- Bearing for the upright hip pin of a robot's leg; six a year.
- Datum: the chassis plate's underside. The plate is 3 mm thick, with an 8.2 mm hole in an ear 14 mm wide.
- Pin: 4.95 mm, running on two lands 3 mm long, one at each end of its 9.5 mm journal. Between them it is thinner and holds grease.
- The pin's collar, 8 mm across, has its underside 8 mm above the datum.
- A 9 mm washer is screwed to the pin's lower end, 1.5 mm below the datum. The robot's weight rests on it through this part.
- End play wanted: 0.3 mm.
- Motion: slow swings of up to 30 degrees.
- Load: 11 N of weight, and rocking estimated at up to 1.45 N m in walking.
- It must come out of the plate when worn.

Steel on greased brass suits slow swinging, and free-cutting C360 turns cleanly in one piece. The bore is 5 mm. Rocking is taken by the pin's two lands, whose contacts inside the bush's end chamfers are 6 mm apart: 1.45 N m / 6 mm = 240 N, over 2.4 x 5 mm about 20 MPa.

The length follows from the pin: 9.5 mm of journal less 0.3 mm of play is 9.2 mm. Of this, 1.5 mm is a flange under the plate and 7.7 mm stands above the datum. The flange is 11 mm across, so it covers the 9 mm washer and bears on the plate round the hole.

An M8 x 0.75 thread lets a thin nut clamp the bush from above, and with the nut off a worn one drops out downward. But a fully round flange would give a spanner no hold, and the bush could turn with its nut. So two flats are milled on the flange, 9 mm across; there it still covers the washer and overlaps the plate's hole by 0.4 mm a side. The 4 mm nut ends 0.7 mm below the bush's top and cannot touch the collar. A 7 mm relief next to the flange gives the threading tool room to run out.

CAD program (CadQuery, mm):

```python
"""Hip bush. z = 0 is the flange's face under the plate; M8 x 0.75 above it."""

import cadquery as cq

LEAD_IN = 0.3
HIP_Z = 96
YOKE_BOTTOM = -10
PIN_COLLAR_T = 1
PIN_PLAY = 0.3
BUSH_BORE = 5
BUSH_THREAD = 8
BUSH_FLANGE = 11
BUSH_FLANGE_T = 1.5
BUSH_FLATS = 9  # across the flange, for a spanner that holds the bush against its nut
BUSH_RELIEF = 7
PLATE_T = 3
PLATE_TOP = 80
PLATE_UNDER = PLATE_TOP - PLATE_T


def turned(outline):
    """A solid of revolution about z, from (radius, z) corners."""
    return cq.Workplane("XZ").polyline(outline).close().revolve(360, (0, 0, 0), (0, 1, 0))


BUSH_TOP = HIP_Z + YOKE_BOTTOM - PIN_COLLAR_T - PIN_PLAY - PLATE_UNDER  # over the flange

r, c = BUSH_BORE / 2, LEAD_IN

blank = turned([(r + c, -BUSH_FLANGE_T), (BUSH_FLANGE / 2 - c, -BUSH_FLANGE_T), (BUSH_FLANGE / 2, c - BUSH_FLANGE_T), (BUSH_FLANGE / 2, 0),
               (BUSH_RELIEF / 2, 0), (BUSH_RELIEF / 2, BUSH_FLANGE_T), (BUSH_THREAD / 2, BUSH_FLANGE_T), (BUSH_THREAD / 2, BUSH_TOP - 0.5),
               (BUSH_THREAD / 2 - 0.5, BUSH_TOP), (r + c, BUSH_TOP), (r, BUSH_TOP - c), (r, c - BUSH_FLANGE_T)])

bush = blank.intersect(
    cq.Workplane("XY").box(2 * BUSH_FLANGE, BUSH_FLATS, 2 * BUSH_FLANGE)  # the thread is narrower and stays whole
)

result = bush
```
